- Core of a side pad that protects a casualty lying on a ground robot's bed.
- It goes into a sewn cover of coated fabric, 0.5 mm thick.
- Datum: hinge end of the bed's end section, top of the floor pad, inner face of the side posts.
- The finished pad stands on the floor pad, its back against two posts whose inner edges are 333 mm apart. Between them the side wall lies about 19 mm further back.
- Room: 373 mm along and 365 mm up. Opposite pads face each other across 640 mm between the posts, and 450 mm must stay clear for the casualty.
- On a side slope the casualty leans on it with about 170 N.
- Number needed: 480 a year.

The pad has to cover the hollow between the posts and still leave the casualty room. A plain block sawn from foam slab does this, and needs no mould.

It measures 362 x 244 x 54 mm. Inside its cover the pad is 364 mm long, so it overlaps both posts and bears on them at its ends. Two pads of 55 mm leave 530 mm between their faces, well over the 450 mm asked.

The lean of 170 N spreads over 364 x 245 mm at about 1.9 kPa, a light load for upholstery foam. But the foam can't carry it from post to post. The two overlaps, 31 mm together, would take about 22 kPa, and even with a modulus of 0.1 N/mm2 the beam formula gives a sag of about 250 mm over the 333 mm span. So the pad gives way by about 19 mm and then rests on the side wall, which takes most of the load. Over the posts that can leave 35 mm of foam or less. The grade should be chosen by trial, with the pad in place against posts and wall, so that the casualty doesn't feel the posts through it.

The four long edges are rounded to 9.5 mm, so that the fabric wraps round them without a hard crease and the casualty meets no sharp edge. The ends stay square, since the cover closes over them with flat flaps.

The model, in CadQuery:

```python
"""Wing pad foam."""

import math
import cadquery as cq

PAD_T = 55
PAD_R = 10
CLOTH_T = 0.5
WING_PAD_L = 364
WING_PAD_H = 245


def setback(t, angle=90, r=None):
    """From the outside corner of a fold to the start of its radius; the inside radius is one thickness unless given."""
    return (t + (r or t)) * math.tan(math.radians(abs(angle)) / 2)


def pad_core(length, width, t):
    """A foam block with rounded long edges, along X. Origin: middle of the pad's back."""
    return (
        cq.Workplane("XY", origin=(0, 0, t / 2))
        .box(length - 2 * setback(CLOTH_T), width - 2 * CLOTH_T, t - 2 * CLOTH_T)
        .edges("|X")
        .fillet(PAD_R - CLOTH_T)
    )


WING_PAD = (WING_PAD_L, WING_PAD_H, PAD_T)

result = pad_core(*WING_PAD)
```
